Design the robot's shell, 50 a year, indoor use. Coordinates x, y, z in mm: centre line, tower fronts, bench; fork toward −y.

Wheel drives: axles y 55/−178, z 30; brackets at x ±96, M2.5 at y ±16.5, z +18 from the axle, M3 through the floor at x ±82, y ±8.5; 14 mm couplers pass the walls; wheels begin at x ±102.
Mast foot: z 13, M4 (±25.5, 10.5/73), 21 N m at stall.
Board: z 17.5, M3 (0/±60, −50/−106).
Deck: z 58, M2.5 (±94, −4), (±52, −202), seats z 55.
Tower front: 2 thick, y 0–2, from z 58.
Lid: z 154, M2.5 (±94, 6.5), seats z 151 on 2 mm tabs of the tower front, which lie on posts at z 149; M3 behind, x ±74, z 148.
Battery cradle: M3 behind, x −51.5, z 84.5/108.5.
Left wall: rocker cut-out 19.4 × 13, y −20.5, z 48; M12 socket, y −132, z 44.
Nose ranger: z 30, 16 mm eyes 26 apart.

Posts, ledges and cross walls inside one shell suit PA12 printed in powder: no supports to clear out and, at 50 a year, no mould to pay for. Walls and floor are 2 mm; 200 mm of width leaves 2 mm to each wheel.

The mast's moment decides the rear. 21 N m over the 62.5 mm between its screws is about 340 N a pair. So the floor is 4 mm thick under the foot, and a 2.4 mm bulkhead at y 0 and the rear wall stand within 10 mm of the screws. The bulkhead's windows are no larger than the plugs need.

Pads thicken the side walls to 4 mm at the wheel drives, so that the bracket screws' heads sink in flush. The couplers turn in 16 mm holes. A ledge with a lip backs the tower front with 0.3 mm of play. Screws for deck, lid and board go into heat-set brass inserts in posts.

The model, in CadQuery:

```python
"""Body."""

import math
import cadquery as cq

BODY_W = 200
BODY_FRONT = -208
BODY_REAR = 82
BODY_Z = 9
FRONT_R = 10
REAR_CUT = (16, 6)  # the rear corners are cut back so far across and along
REAR_R = 5
WALL = 2
FLOOR = 2
FLOOR_Z = BODY_Z + FLOOR
INNER_X = BODY_W / 2 - WALL
INNER_REAR = BODY_REAR - WALL
DECK_Z = 60
TOWER_Z = 156
PLAY = 0.3  # between prints that locate each other
LEAD_IN = 0.4
RIB = 1.6
RIB_H = 3
BULKHEAD_Y = (-152, 0)
BULKHEAD_T = 2.4
FRONT_WINDOWS = [(x, 34, 54, 34) for x in (-58, 0, 58)]  # middle across and up, width, height
REAR_WINDOWS = [(-46, 41, 40, 16), (0, 39, 20, 18), (46, 41, 40, 16)]  # no larger than the plugs need, as this bulkhead bears the mast
FLOOR_RIB_X = 74
POST_D = 8
DECK_SCREWS = [(s * x, y) for x, y in ((94, -4), (52, -202)) for s in (1, -1)]
LID_SCREWS = [(s * 94, 6.5) for s in (1, -1)]
SINK_D = 5.3  # diameter of the counterbores for M2.5 cap screws, which leaves the head no less room than the hole leaves the shank
LID_LUGS = (74, -74)
LID_LUG_Z = 148
VENTS = (5, 6, 3, 30, 105)  # slots behind the left tower: count, pitch, width, height, height of their middle
VENT_X = 58
ROCKER_AT = (BODY_W / 2, -20.5, 48)
ROCKER_CUT = (19.4, 13)  # cut-out of a 21 x 15 rocker switch in a 2 mm panel
JACK_AT = (BODY_W / 2, -132, 44)
JACK_NECK = (12, 11, 14)  # M12 x 1 barrel socket: diameter, across flats, length
AXLE_Y = (55, -178)
WHEEL_D = 60
AXLE_Z = WHEEL_D / 2
COUPLER_AF = 12
BRACKET_T = 3
BRACKET_X = 96  # outer face
BRACKET_TOP = (40, 22, 14, 6)  # width over the ears; top, foot of the ears and waist above the axle
BRACKET_EARS = [(s * 16.5, 18) for s in (1, -1)]
BRACKET_FEET = [(-14, s * 8.5) for s in (1, -1)]
SCREW_Y = 41
FOOT_Z = 13
FOOT_SCREWS = [(s * 25.5, y) for y in (-30.5, 32) for s in (1, -1)]  # close by the bulkhead and the rear wall, which bear the mast's moment
FOOT_RIB_X = 32.5
EYE = (16, 12)
EYES = (-13, 13)
RANGER_HOLES = [(x, y) for x in (-20.5, 20.5) for y in (-8, 8)]
RANGER_BOSS = 4.4
NOSE_RANGER = (-201, AXLE_Z)
BATTERY_AT = (-51.5, 45.5, 80.5)  # middle of its underside
CRADLE_SCREWS = (4, 28)
BOARD_AT = (0, -78, 17.5)
BOARD_HOLES = [(x, y) for x in (-60, 0, 60) for y in (-28, 28)]
CAP_HEAD = {2.5: (4.5, 2.5, 2), 3: (5.5, 3, 2.5), 4: (7, 4, 3)}
CLEAR = {1.6: 2, 2.2: 2.6, 2.5: 2.9, 3: 3.4, 4: 4.5}
INSERT_HOLE = {2.5: 3.5, 3: 4, 4: 5.6}  # for heat-set inserts
SIDES = (1, -1)
CORNERS = [(side, y) for side in SIDES for y in AXLE_Y]


def block(xs, ys, zs):
    """A box between two values on each axis."""
    middle = (sum(xs) / 2, sum(ys) / 2, sum(zs) / 2)
    return cq.Workplane("XY", origin=middle).box(abs(xs[1] - xs[0]), abs(ys[1] - ys[0]), abs(zs[1] - zs[0]))


def across(width):
    return -width / 2, width / 2


def rods(points, z, d, height):
    """Upright cylinders that start at z; a negative height leads down."""
    return cq.Workplane("XY", origin=(0, 0, z)).pushPoints(points).circle(d / 2).extrude(height)


def insert_holes(points, z, d, depth, lead=0.3):
    """Seats of heat-set inserts for a thread of d."""
    r = INSERT_HOLE[d] / 2
    seat = (
        cq.Workplane("XZ")
        .polyline([(0, 0), (r + lead, 0), (r, -lead), (r, -depth), (0, -depth)])
        .close()
        .revolve()
        .val()
    )
    return cq.Workplane("XY", origin=(0, 0, z)).pushPoints(points).eachpoint(lambda loc: seat.moved(loc), True)


DECK_SEAT = DECK_Z - WALL - RIB_H
LID_SEAT = TOWER_Z - WALL - RIB_H
LID_POST = LID_SEAT - WALL
BOARD_POSTS = [(BOARD_AT[0] + x, BOARD_AT[1] + y) for x, y in BOARD_HOLES]
EAR_SCREWS = [(y + u, v) for y in AXLE_Y for u, v in BRACKET_EARS]  # along the body and above the axle
FLOOR_SCREWS = [(side * (BRACKET_X + u), y + v) for side, y in CORNERS for u, v in BRACKET_FEET]
CRADLE_HOLES = [(BATTERY_AT[0], BATTERY_AT[2] + z) for z in CRADLE_SCREWS]

# the body's outline from above
half, (cut_x, cut_y) = BODY_W / 2, REAR_CUT
outline = [
    (-half, BODY_FRONT),
    (half, BODY_FRONT),
    (half, BODY_REAR - cut_y),
    (half - cut_x, BODY_REAR),
    (cut_x - half, BODY_REAR),
    (-half, BODY_REAR - cut_y),
]
body = (
    cq.Workplane("XY", origin=(0, 0, BODY_Z))
    .polyline(outline)
    .close()
    .extrude(TOWER_Z - WALL - BODY_Z)
    .edges("|Z and (not <Y)")
    .fillet(REAR_R)
    .edges("|Z and <Y")
    .fillet(FRONT_R)
    .faces(">Z")
    .shell(-WALL)
)

# bulkheads with windows for the leads, and floor ribs between them
for y, windows in zip(BULKHEAD_Y, (FRONT_WINDOWS, REAR_WINDOWS)):
    thick = (y - BULKHEAD_T / 2, y + BULKHEAD_T / 2)
    bulkhead = block(across(2 * INNER_X), thick, (FLOOR_Z, DECK_Z - WALL))
    for x, z, wide, high in windows:
        window = block((x - wide / 2, x + wide / 2), thick, (z - high / 2, z + high / 2))
        bulkhead = bulkhead.cut(window.edges("|Y").fillet(4))
    body = body.union(bulkhead)
for s in SIDES:
    body = body.union(block((s * FLOOR_RIB_X, s * (FLOOR_RIB_X + RIB)), BULKHEAD_Y, (FLOOR_Z, BOARD_AT[2])))
body = body.cut(block(across(BODY_W), (BODY_FRONT, WALL), (DECK_Z - WALL, TOWER_Z)))

# a ledge with a lip backs the tower front; the deck's edge holds it from ahead
body = body.union(block(across(2 * INNER_X), (0, 2 * WALL + PLAY), (DECK_SEAT - WALL, DECK_Z - WALL)))
body = body.union(block(across(2 * INNER_X), (WALL + PLAY, 2 * WALL + PLAY), (DECK_Z - WALL, DECK_Z + WALL)))

# seat of the mast foot, between two ribs
body = body.union(block(across(2 * FOOT_RIB_X), (0, INNER_REAR), (FLOOR_Z, FOOT_Z)))
for s in SIDES:
    body = body.union(block((s * (FOOT_RIB_X - 1), s * (FOOT_RIB_X + 1)), (0, INNER_REAR), (FLOOR_Z, FOOT_Z + RIB_H)))
body = body.cut(rods([(x, SCREW_Y + y) for x, y in FOOT_SCREWS], BODY_Z, CLEAR[4], FOOT_Z - BODY_Z))

# pads and holes for the wheel drives
for side, y in CORNERS:
    body = body.union(
        block(
            (side * BRACKET_X, side * INNER_X),
            (y - BRACKET_TOP[0] / 2, y + BRACKET_TOP[0] / 2),
            (FLOOR_Z + 2 * BRACKET_T, AXLE_Z + BRACKET_TOP[1]),
        )
    )
through = BODY_W / 2 - BRACKET_X
for side in SIDES:
    for points, d, depth in (
        ([(y, 0) for y in AXLE_Y], COUPLER_AF + 4, through),
        (EAR_SCREWS, CLEAR[2.5], through),
        (EAR_SCREWS, SINK_D, CAP_HEAD[2.5][1]),
    ):
        body = body.cut(
            cq.Workplane("YZ", origin=(side * BODY_W / 2, 0, AXLE_Z))
            .pushPoints(points)
            .circle(d / 2)
            .extrude(-side * depth)
        )
body = body.cut(rods(FLOOR_SCREWS, BODY_Z, CLEAR[3], FLOOR))

# posts for deck, lid and board
body = body.union(rods(DECK_SCREWS, FLOOR_Z, POST_D + 1, DECK_SEAT - FLOOR_Z))
body = body.cut(rods(DECK_SCREWS, DECK_Z, POST_D - PLAY, DECK_SEAT - DECK_Z))
body = body.cut(insert_holes(DECK_SCREWS, DECK_SEAT, 2.5, 6))
for x, y in LID_SCREWS:
    body = body.union(
        block(
            (x - math.copysign(POST_D / 2, x), math.copysign(INNER_X, x)),
            (y - POST_D / 2, y + POST_D / 2),
            (LID_POST - 10, LID_POST),
        )
    )
body = body.cut(insert_holes(LID_SCREWS, LID_POST, 2.5, 6))
body = body.union(rods(BOARD_POSTS, FLOOR_Z, POST_D - 1, BOARD_AT[2] - FLOOR_Z))
body = body.cut(insert_holes(BOARD_POSTS, BOARD_AT[2], 3, 5.5))

# rear wall: screws of the lid and the battery's cradle, and vents for the lift motor
body = body.cut(
    cq.Workplane("XZ", origin=(0, BODY_REAR, 0))
    .pushPoints([(x, LID_LUG_Z) for x in LID_LUGS] + CRADLE_HOLES)
    .circle(CLEAR[3] / 2)
    .extrude(WALL)
)
count, pitch, wide, high, middle = VENTS
body = body.cut(
    cq.Workplane("XZ", origin=(VENT_X, BODY_REAR, middle))
    .rarray(pitch, 1, count, 1)
    .slot2D(high, wide, 90)
    .extrude(WALL)
)

# rocker switch, charge socket and ranger
jack = (
    cq.Workplane("YZ", origin=JACK_AT)
    .circle(JACK_NECK[0] / 2 + 0.15)
    .extrude(-WALL)
    .intersect(cq.Workplane("YZ", origin=JACK_AT).rect(2 * JACK_NECK[0], JACK_NECK[1] + PLAY).extrude(-WALL))
)
rocker = cq.Workplane("YZ", origin=ROCKER_AT).rect(ROCKER_CUT[0], ROCKER_CUT[1] + 0.2).extrude(-WALL)
body = body.cut(jack).cut(rocker)

# four bosses and two bores for a ranger whose board lies reach behind the wall's inner face
reach = NOSE_RANGER[0] - BODY_FRONT - WALL
ranger_at = (0, *NOSE_RANGER)
eye_points = [(x, 0) for x in EYES]
eye_r = EYE[0] / 2 + PLAY
lead_in = cq.Solid.makeCone(eye_r + LEAD_IN, eye_r, LEAD_IN)
body = (
    body.union(cq.Workplane("XZ", origin=ranger_at).pushPoints(RANGER_HOLES).circle(RANGER_BOSS / 2).extrude(reach + 0.5))
    .cut(cq.Workplane("XZ", origin=ranger_at).pushPoints(RANGER_HOLES).circle(0.65).extrude(4.2))
    .cut(cq.Workplane("XZ", origin=ranger_at).pushPoints(eye_points).circle(eye_r).extrude(EYE[1]))
    .cut(
        cq.Workplane("XZ", origin=(0, BODY_FRONT + WALL, NOSE_RANGER[1]))
        .pushPoints(eye_points)
        .eachpoint(lambda loc: lead_in.moved(loc), True)
    )
)

result = body
```
